- Locks the barrier of a sealed safe-and-arm unit through assembly, transport and exchange; drawn out before flight.
- Datum: the unit's flat face, z = 0; inward is negative.
- Bore: 5.1 mm to z = -6.95, then a 45° seat, then 3.1 mm to z = -19. The lock needs the pin to reach z = -18.
- A ball detent in the bore acts at about z = -15.5.
- The unit is lowered through a close bore, so nothing may stand out of the face.
- A separate puller has an M2.5 stud 4.5 mm long. It is screwed in from outside, where the pin can't be held.
- Hand pull: up to 20 N.
- Clean, dry handling; 2 a year.

The pin has to vanish into its bore and still be easy to draw, so it has no grip of its own, only a thread. I turn it from stainless 303, which cuts cleanly at this size and resists corrosion once passivated.

The shank is 3 mm and reaches 18 mm deep. The head is 5 mm across, 7 mm long and flush with the unit. Between them a 45° cone sits on the bore's seat. As the puller is screwed in it presses the cone down, and friction there keeps the pin from turning.

The M2.5 thread is cut 5.2 mm deep for the 4.5 mm stud. The drill stops about 1 mm above the cone, and 1.25 mm of wall stays round the thread.

A groove 1.1 mm wide and 0.3 mm deep, 2 mm from the tip, takes the ball. The tip has a 0.5 mm chamfer.

The part in FreeCAD (millimetres):

```python
"""Safety pin. Lies flush in the safe-and-arm unit, so that it locks the barrier all the way as the cartridge is built, fitted and changed.
Its cone keeps it from turning while the puller is screwed in."""

import FreeCAD as App
import Part
from FreeCAD import Vector

PITCH = {2: 0.4, 2.5: 0.45, 3: 0.5, 4: 0.7, 6: 1.0}
LEAD_IN = 0.5
DETENT_AT, DETENT_W, DETENT_DEPTH = 2, 1.1, 0.3  # from a pin's tip
SAFETY_D = 3
SAFETY_LENGTH = 18
SAFETY_HEAD = 5
SAFETY_HEAD_L = 7
SAFETY_CONE = (SAFETY_HEAD - SAFETY_D) / 2
PULLER_THREAD = 2.5
PULLER_STUD = 4.5


def bore(part, d, depth):
    return part.cut(Part.makeCylinder(d / 2, depth, Vector(0, 0, -depth)))


def tapped(part, d, engaged):
    """A blind thread for a screw that goes so far in: the tap runs on past the tip, and the drill past the tap."""
    part = bore(part, d, engaged + 1.6 * PITCH[d])
    return bore(part, d - PITCH[d], engaged + 3.2 * PITCH[d])


def turned(corners):
    """A solid of revolution about z from corners (radius, z)."""
    points = [Vector(r, 0, z) for r, z in corners]
    profile = Part.Face(Part.makePolygon(points + points[:1]))
    return profile.revolve(Vector(0, 0, 0), Vector(0, 0, 1), 360)


def detent_tip(d, length):
    """The profile of a pin's tip, with the groove for a ball detent."""
    r, tip = d / 2, -length
    low, high = tip + DETENT_AT, tip + DETENT_AT + DETENT_W
    return [(0, tip), (r - LEAD_IN, tip), (r, tip + LEAD_IN), (r, low), (r - DETENT_DEPTH, low), (r - DETENT_DEPTH, high), (r, high)]


head = SAFETY_HEAD / 2
part = turned([*detent_tip(SAFETY_D, SAFETY_LENGTH), (SAFETY_D / 2, -SAFETY_HEAD_L - SAFETY_CONE), (head, -SAFETY_HEAD_L), (head, 0), (0, 0)])
part = tapped(part, PULLER_THREAD, PULLER_STUD)

result = part
Part.show(result)
```
